- Job: spreads a castor's load into the cabinet of a film dryer that is rolled about on four castors.
- Datum: the axis of the castor's M12 stem. The cabinet's vertical wall is 55 mm to one side; the cover is 152 mm from that wall.
- The cabinet's floor is 1.9 mm sheet, bent up into the wall with an inside radius of 1.9 mm.
- The stem reaches 20 mm above the floor's underside and takes a lock nut 14.4 mm high, tightened from inside the cabinet.
- Load: the loaded machine weighs about 260 kg. On an uneven floor two castors may carry it all, 1,300 N each.
- Indoors, dry, some powder dust.
- 800 a year.

The load stands 55 mm from the wall, a moment of 1,300 N × 55 mm = 72 N·m. A flat plate 90 mm wide and 3 mm thick would see about 520 MPa from it and yield. The pad therefore has an upright that takes the load into the wall.

It is one piece of 3.04 mm DC01 steel, laser-cut, bent once, welded in and powder coated with the cabinet. The base is 90 mm long and 130 mm wide. The upright is 260 mm high at the wall and tapers outward, where the moment fades. It stands at one edge of the base, so the nut stays open to a spanner.

Floor, pad and nut add up to 1.9 + 3.04 + 14.4 = 19.3 mm, which the 20 mm stem just covers. The edge at the wall is cut back 3 mm at the bottom to clear the cabinet's bend. The stem's hole is 13 mm.

The part in CadQuery (millimetres):

```python
"""Castor pad. Its gusset leads the castor's load into the cabinet's wall."""

import cadquery as cq

FRAME = 1.9
PLATE = 3.04
WALL = 335
INSIDE = WALL + FRAME
CASTOR_X = 392
PAD_W, GUSSET_Y, GUSSET_H = 130, 45, 260

wall = INSIDE - CASTOR_X

# Bent sheet: the inside radius is PLATE
pad = (
    cq.Workplane("YZ", origin=(wall, 0, 0))
    .moveTo(-GUSSET_Y, 0)
    .lineTo(GUSSET_Y - 2 * PLATE, 0)
    .tangentArcPoint((GUSSET_Y, 2 * PLATE), relative=False)
    .lineTo(GUSSET_Y, GUSSET_H)
    .lineTo(GUSSET_Y - PLATE, GUSSET_H)
    .lineTo(GUSSET_Y - PLATE, 2 * PLATE)
    .tangentArcPoint((GUSSET_Y - 2 * PLATE, PLATE), relative=False)
    .lineTo(-GUSSET_Y, PLATE)
    .close()
    .extrude(PAD_W)
)

slope = (
    cq.Workplane("XZ")
    .polyline([(wall + PAD_W, 20), (wall + PAD_W, GUSSET_H), (wall + 12, GUSSET_H)])
    .close()
    .extrude(GUSSET_Y, both=True)
)
relief = (
    cq.Workplane("XZ")
    .center(wall, 0)
    .rect(6, 6 * PLATE)  # clears the cabinet's bend
    .extrude(GUSSET_Y, both=True)
)
hole = cq.Workplane("XY").circle(13 / 2).extrude(PLATE, both=True)

result = pad.cut(slope).cut(relief).cut(hole)
```
